- Job: the cover over the camera at the top of a robot's leading side, between the white shell and the cap.
- Datum: body axis and floor; -x leads.
- Skin: continues the body's radius of 208 mm and may flare by a few millimetres under the cap.
- Lower neighbour, the white shell: seen from the side, its edge runs from (x -215, z 735) through (-170, 830), rounded by 150, to (-112, 896), rounded by 70.
- Upper neighbour, the cap: its edge slopes 12 degrees, from z = 916 at x = -208 to 896 at x = -112. Gaps 0.6 mm.
- Support: a steel sheet whose front lies at x = -152, with 4.8 mm holes at y = ±80, z = 898, reached from behind.
- Camera: 90 x 25 mm face, its middle at x = -191, z = 870, looking 30 degrees down; its lenses span 73 mm.
- Indoor use, occasional knocks. Make 2,000 a year.

The camera looks down through an upright wall, so the wall has to give way to its view. I sink a recess 100 mm wide into the skin. Its roof stands square to the camera's axis, just ahead of the lenses, with a window 82 mm wide. Its floor falls at 60 degrees and leaves 30 degrees free below that axis.

The piece is moulded in black PC-ABS, which takes knocks, with a 3 mm wall. The mould parts at the outer face, so the core forms edges, window and bosses, and the gate hides on the top edge under the cap.

At y = ±80 the skin lies about 40 mm ahead of the sheet. Two long bosses bridge that distance. Each is bored 4.9 mm for the first 24 mm and narrower beyond, so a long tapping screw from behind bites only near the skin. No screw shows outside. The lower tip has no screw; the white shell's edge backs it. Both screws stand at one height, 148 mm above the tip, and on them alone the visor would tip: a knock of 50 N at the tip would make 7.4 N m, or about 50 N/mm² at the root of each boss, which is all that PC-ABS bears, and before that the recess would lean on the camera. But the seam is cut straight across the robot, along the line of the side view, which climbs 95 mm in 45 mm here. Through the 3 mm wall it rises 6.3 mm, so the white shell stands behind the tip and takes the knock once the tip has moved 0.6 × 45 / 95 = 0.3 mm.

Toward the two side ends the seam levels out and no longer backs them. They run about 150 mm past the screws, and 10 N at x = -112 would bend them in by over 10 mm. I ask the cap's designer for a rib on each side at x = -118, just ahead of the cap's grille, that reaches 7 mm down, 0.3 mm behind the visor's wall.

The side ends stop at x = -90, where they are 1.8 mm high; drawn on, they would thin out to nothing at x = -81. Behind them the white shell's rounding would leave the seam 3 mm open instead of 0.6 mm. I ask the white shell's designer to fill that notch from x = -89.4 to -72, up to 0.6 mm under the cap. Neither the cap's ribs nor this filling is there yet; both must be before the visor is made. The model below shows the visor alone.

The part in CadQuery (millimetres):

```python
"""Visor."""

import math
import cadquery as cq

WALL = 3
SEAM = 0.3  # half of the gap between two covers
DRAFT = 0.6
FAR = 300  # beyond every cover
BODY_R = 208
CAP_Z, CAP_SLOPE, CAP_BAND = 921, 12, 48
BIB = [(-215, 735, 0), (-170, 830, 150)]  # x, z and corner radius of the white shell's top edge
VISOR_TOP = 916
SHOULDER_X, SHOULDER_R, CHEEK_X, CHEEK_R, CHEEK_END = -112, 70, 133, 38, (146, 790)
EYE_TOP, EYE_L, EYE_TILT, EYE_W, EYE_FOOT_Z = cq.Vector(-205, 0, 887), 44, 30, 100, 806  # the camera's recess in the visor
MAST_X = -152
VISOR_SCREW_Y, VISOR_SCREW_Z = 80, 898
CAMERA_W = 90
SIDES = (-1, 1)


def tan(degrees):
    return math.tan(math.radians(degrees))


EYE_DOWN = cq.Vector(math.sin(math.radians(EYE_TILT)), 0, -math.cos(math.radians(EYE_TILT)))  # the camera looks ahead and down


def outline(corners):
    """A face through corners (x, y), or (x, y, radius) where the corner is rounded."""
    points = [c[:2] for c in corners]
    sketch = cq.Sketch().polygon(points + points[:1])
    for x, y, radius in (c for c in corners if len(c) > 2 and c[2]):
        sketch = sketch.vertices(cq.selectors.NearestToPointSelector((x, y, 0))).fillet(radius).reset()
    return sketch


def across(corners, half=FAR, plane="XZ"):
    """An outline drawn to both sides of a plane; as a rule a side view, drawn along y."""
    return cq.Workplane(plane).placeSketch(outline(corners)).extrude(half, both=True)


def peg(at, way, d, length, draft):
    """A round boss or core pin, d across at its start, that widens by its draft."""
    return cq.Solid.makeCone(d / 2, d / 2 + length * tan(draft), length, cq.Vector(*at), cq.Vector(*way))


def band_z(x):
    """The height of the cap's lower edge."""
    return CAP_Z - CAP_BAND / math.cos(math.radians(CAP_SLOPE)) - x * tan(CAP_SLOPE)


def white_zone(lift, bib=True):
    """All that lies under the line between the white shells and the black cap and visor; without the bib, under the cap."""
    front = [(-FAR, BIB[0][1]), *BIB, (SHOULDER_X, band_z(SHOULDER_X), SHOULDER_R)] if bib else [(-FAR, band_z(-FAR))]
    corners = [(-FAR, 0), *front, (CHEEK_X, band_z(CHEEK_X), CHEEK_R), CHEEK_END, (FAR, CHEEK_END[1]), (FAR, 0)]
    return across([(c[0], c[1] + lift, *c[2:]) for c in corners])


def eye_recess(grow=0.0):
    """The recess whose roof holds the camera's window."""
    root = EYE_TOP + EYE_DOWN * EYE_L
    floor = (cq.Vector(-BODY_R, 0, EYE_FOOT_Z) - root).normalized()
    root = root + cq.Vector(grow / math.cos(math.radians(EYE_TILT)), 0, 0)
    half = EYE_W / 2 + grow
    p, q = root - EYE_DOWN * 80, root + floor * 80
    side = across([(p.x, p.z), (root.x, root.z, 4 + grow), (q.x, q.z)])
    plan = across([(-170, 2 - half), (-170, half - 2), (-230, half + 1), (-230, -half - 1)], 1000, "XY")
    return side.intersect(plan)


def visor_body(inset=0.0):
    """The body's top, which flares out to the cap's overhang."""
    r, low, flare, top = BODY_R - inset, BIB[0][1] - 20, CAP_Z - 55, CAP_Z + 10
    return (
        cq.Workplane("XZ")
        .moveTo(0, low)
        .lineTo(r, low)
        .lineTo(r, flare)
        .tangentArcPoint((r + 9, top), relative=False)
        .lineTo(0, top)
        .close()
        .revolve(360, (0, 0, 0), (0, 1, 0))
        .cut(eye_recess(inset))
    )


room = visor_body(WALL)
for s in SIDES:
    room = room.cut(peg((MAST_X, s * VISOR_SCREW_Y, VISOR_SCREW_Z), (-1, 0, 0), 8.4, 50, DRAFT))  # screw bosses

front = cq.Workplane("XY", origin=(-FAR, -FAR, 0)).box(SHOULDER_X + 22 + FAR, 2 * FAR, VISOR_TOP, centered=False)
visor = (
    visor_body()
    .intersect(front)  # behind its ends, the white shell must fill the seam
    .intersect(white_zone(-SEAM, bib=False))
    .cut(white_zone(SEAM))  # this edge slopes through the wall, so that the white shell backs the tip
    .cut(room)
)
for d, depth in ((4.9, 24), (3.8, 39)):
    for s in SIDES:
        visor = visor.cut(peg((MAST_X, s * VISOR_SCREW_Y, VISOR_SCREW_Z), (-1, 0, 0), d, depth, -DRAFT))

window = (
    cq.Workplane("YZ")
    .center(0, (EYE_TOP + EYE_DOWN * (EYE_L / 2)).z)
    .slot2D(CAMERA_W - 8, 18)
    .extrude(-FAR)
)
visor = visor.cut(window)

result = visor
```
